In a robot's forearm an intermediate belt shaft hangs from a plate, and moving the plate tensions the main belt. Positions are (x, y) in mm from that shaft's axis, with x pointing away from the belt's far pulley.

- Four bosses with M4 threads: (-45, ±44) and (40, ±44). From there the plate must move 5 mm toward the far pulley to take the belt, and 3 mm the other way.
- A bearing housing with a 36 mm pilot stands on top, with four M4 screws at 45° on a 45 mm circle.
- Also on top: M4 posts at (-17, ±32), M3 posts at (27, ±28.5) and (44, ±28.5).
- Cover walls stand 50 mm either side.
- A motor 40 mm wide has its near face at x = 54.5, and comes 5 mm closer when its own belt is fitted.
- Belt pull: 400 N, about 12 mm below the plate's middle. It is set with a force gauge.
- Yearly need: 1,000.

A flat plate that slides on four bosses does the tensioning without an idler. I laser-cut it from 4.76 mm S235, which gives M4 nearly seven turns of thread, so posts and housing screw straight into it. The threads are tapped in a jig.

The plate is 105.5 x 99 mm, which leaves half a millimetre to each cover wall. Its four slots are 12.5 x 4.5 mm. A 4 mm screw position can therefore shift 8 mm, split 5 and 3 as asked. Two 5 mm holes at y = ±41 take the hooks of the force gauge, one each side, so that the pull stays square. Once the screws are tight, friction at each carries 400 / 4 = 100 N.

The edge toward the motor lies at x = 51, and the motor comes to 49.5. A notch 4 mm deep and 44 wide at its floor lets it in with 2.5 mm to spare. The housing's hole is 36.2 mm.

The part in OpenSCAD (millimetres):

```openscad
/* Reduction plate. */

$fn = 96;

PLATE = 4.76;  // 3/16 inch
CLEARANCE_M4 = 4.5;  // ISO 273
FOREARM_SOCKET_X = -17;
FOREARM_SOCKET_POSTS = 32;
BRAKE_BOARD_HOLES = [17, 57];
BRAKE_BOARD_X = 35.5;
HOUSING_D = 36;
HOUSING_PCD = 45;
// a plate slides forward to take its belt, and is drawn back by a force gauge
SLOT_SLACK = 5;
SLOT_TAKE_UP = 3;
PULL_HOLE = 5;
front = -54.5;
rear = 51;
half = 49.5;
REDUCTION_SLOTS = [85, 88];
REDUCTION_SLOTS_X = -2.5;
REDUCTION_PULL = 82;
// the notch lets the roll motor come forward
deep = 4;
wide = 22;
corner_r = 4;
notch_r = 2;
eps = 0.01;

module bolt_circle(pcd, count, start = 0) {
    for (k = [0 : count - 1])
        rotate(start + k * 360 / count) translate([pcd / 2, 0]) children();
}

module grid(size, x = 0) {
    for (a = [-1, 1], b = [-1, 1])
        translate([x + a * size[0] / 2, b * size[1] / 2]) children();
}

module notch() {
    polygon([
        [rear - deep, -wide],
        [rear + eps, -wide - deep - eps],
        [rear + eps, wide + deep + eps],
        [rear - deep, wide]
    ]);
}

module outline() {
    offset(r = -notch_r) offset(delta = notch_r)  // inner corners
    offset(r = notch_r) offset(delta = -notch_r)  // outer corners
    difference() {
        offset(r = corner_r)
            translate([front + corner_r, -half + corner_r])
                square([rear - front - 2 * corner_r, 2 * (half - corner_r)]);
        notch();
    }
}

module tension_slot() {
    hull()
        for (x = [-SLOT_TAKE_UP, SLOT_SLACK])
            translate([x, 0]) circle(d = CLEARANCE_M4);
}

module holes() {
    circle(d = HOUSING_D + 0.2);
    bolt_circle(HOUSING_PCD, 4, 45) circle(d = 4);
    for (side = [-1, 1]) {
        translate([FOREARM_SOCKET_X, side * FOREARM_SOCKET_POSTS]) circle(d = 4);
        translate([(SLOT_SLACK - SLOT_TAKE_UP) / 2, side * REDUCTION_PULL / 2])
            circle(d = PULL_HOLE);
    }
    grid(BRAKE_BOARD_HOLES, BRAKE_BOARD_X) circle(d = 3);
}

linear_extrude(height = PLATE)
    difference() {
        outline();
        holes();
        grid(REDUCTION_SLOTS, REDUCTION_SLOTS_X) tension_slot();
    }
```
